This is the moving finger of an air gripper. Two identical ones face each other in a 14 mm slot, turned half round; 3,000 a year.

Take the pivot as datum. The finger turns there on a pressed-in bush, 7.53 mm outside and 13.94 long, 5 degrees inward and 15 outward from upright. A cross pin, 5 mm by 13.6 long, moves up and down 18 mm inboard, from 1.6 below the pivot to 4.8 above, and drives both fingers. It sits in the middle of the slot in a rod tongue 4 mm thick and 10 wide, which must not be cocked or twisted. The tongue ends 6 above the pin's centre; from 7.5 below it the rod is round, 10 mm across, and rises with the pin. The housing's top is 12.5 above the pivot, and the room in the slot ends 9.1 below it. Customers' jaws bolt on above the housing with two M5 screws 12 apart, from the inner or outer side.

At worst one finger takes 356 N from the pin and 332 N at the jaw, 20 mm up. Greased, with some dust.

A fork on one side of the tongue would load one end of the pin and cock the rod. So the short arm splits into two blades, 2.55 mm just beside the tongue and 1.95 mm along the opposite flank. The other finger's blades interleave with them, 0.2 mm clear, and one piece serves both sides.

The 5.04 mm fork runs through both blades. The inner blade takes about 225 N, which bends its 2.7 mm prong to about 190 MPa. Contact on the pin reaches about 1,140 MPa, so the finger is milled from C45 and its forks are hardened to 52 HRC. A 5.6 mm drilled root lets the grinding wheel run out.

The finger is 13.7 mm wide, narrower than its bush, so the bush's ends take the side thrust. The upright is 9 mm thick and ends 38.5 mm above the pivot, with both M5 threads right through so that jaws fit either side. The whole finger is blackened.

The model, in CadQuery:

```python
"""Finger."""

import cadquery as cq

THREAD_CHAMFER = 0.25
EDGE = 0.3
SLOT_W = 14
FINGER_W = SLOT_W - 0.3
FINGER_OUT, FINGER_IN, FINGER_LENGTH = 5, 4, 38.5
HEEL = 2
JAW_M, JAW_FROM_TIP, JAW_PITCH = 5, 5, 12
ARM_H, ARM_LENGTH, ARM_ROOT_R = 11, 21.5, 3.5
ARM_TIP_H, ARM_TIP_R = 9, 1  # the prongs taper, and stay below the tongue's top when open
HUB_LENGTH, INNER_BLADE_T = 11, 2.55
TONGUE_PLAY, BLADE_PLAY, BLADE_ROOT_R = 0.15, 0.2, 0.8
FORK_W, FORK_ROOT, FORK_RELIEF_D = 5.04, 16, 5.6
BUSH_D = 7.5
TONGUE_T = 4
INNER_BLADE_Y = TONGUE_T / 2 + TONGUE_PLAY
REBATE_Y = INNER_BLADE_Y + INNER_BLADE_T
OUTER_BLADE_Y = -REBATE_Y - BLADE_PLAY
JAW_HOLES = [FINGER_LENGTH - JAW_FROM_TIP - k * JAW_PITCH for k in (0, 1)]


def finger_blank():
    """The bell crank seen along its pivot."""
    arm, tip = ARM_H / 2, FINGER_LENGTH
    return (
        cq.Workplane("XZ")
        .polyline([(-ARM_LENGTH, -ARM_TIP_H / 2), (-FORK_ROOT, -arm), (FINGER_OUT - HEEL, -arm),
                   (FINGER_OUT, HEEL - arm), (FINGER_OUT, tip), (-FINGER_IN, tip), (-FINGER_IN, arm),
                   (-FORK_ROOT, arm), (-ARM_LENGTH, ARM_TIP_H / 2)])
        .close()
        .extrude(FINGER_W / 2, both=True)
        .edges("|Y").edges(cq.selectors.NearestToPointSelector((-FINGER_IN, 0, arm)))
        .fillet(ARM_ROOT_R)
        .edges("|Y").edges("<X").fillet(ARM_TIP_R)
        .edges("|Y").edges(">Z").chamfer(EDGE)
    )


finger = (
    finger_blank()
    .faces("<Y").workplane(origin=(0, 0, 0)).hole(BUSH_D)
    .faces("|Y").edges().chamfer(EDGE)
)

# The gap between the blades, and the rebate for the other finger's outer blade
gaps = (
    cq.Workplane("XY")
    .moveTo(-HUB_LENGTH - ARM_LENGTH, OUTER_BLADE_Y)
    .rect(ARM_LENGTH, INNER_BLADE_Y - OUTER_BLADE_Y, centered=False)
    .moveTo(-HUB_LENGTH - ARM_LENGTH, REBATE_Y)
    .rect(ARM_LENGTH, FINGER_W, centered=False)
    .extrude(ARM_H, both=True)
    .edges("|Z").fillet(BLADE_ROOT_R)
)
finger = finger.cut(gaps)

# Fork through both blades, with a drilled root into which the grinding wheel runs out
fork = (
    cq.Sketch()
    .push([(-FORK_ROOT, 0)]).circle(FORK_RELIEF_D / 2).reset()
    .push([(-FORK_ROOT - ARM_LENGTH / 2, 0)]).rect(ARM_LENGTH, FORK_W).reset()
    .push([(-ARM_LENGTH, 0)]).regularPolygon(FORK_W / 2 + EDGE, 4).reset()
)
finger = finger.cut(cq.Workplane("XZ").placeSketch(fork).extrude(FINGER_W, both=True))

# Threads for the user's jaws
finger = (
    finger
    .copyWorkplane(cq.Workplane("YZ", origin=(FINGER_OUT, 0, 0)))
    .pushPoints([(0, z) for z in JAW_HOLES])
    .cskHole(JAW_M, JAW_M + 2 * THREAD_CHAMFER, 90, FINGER_OUT + FINGER_IN)
    .copyWorkplane(cq.Workplane("ZY", origin=(-FINGER_IN, 0, 0)))
    .pushPoints([(z, 0) for z in JAW_HOLES])
    .cskHole(JAW_M, JAW_M + 2 * THREAD_CHAMFER, 90, FINGER_OUT + FINGER_IN)
)

result = finger
```
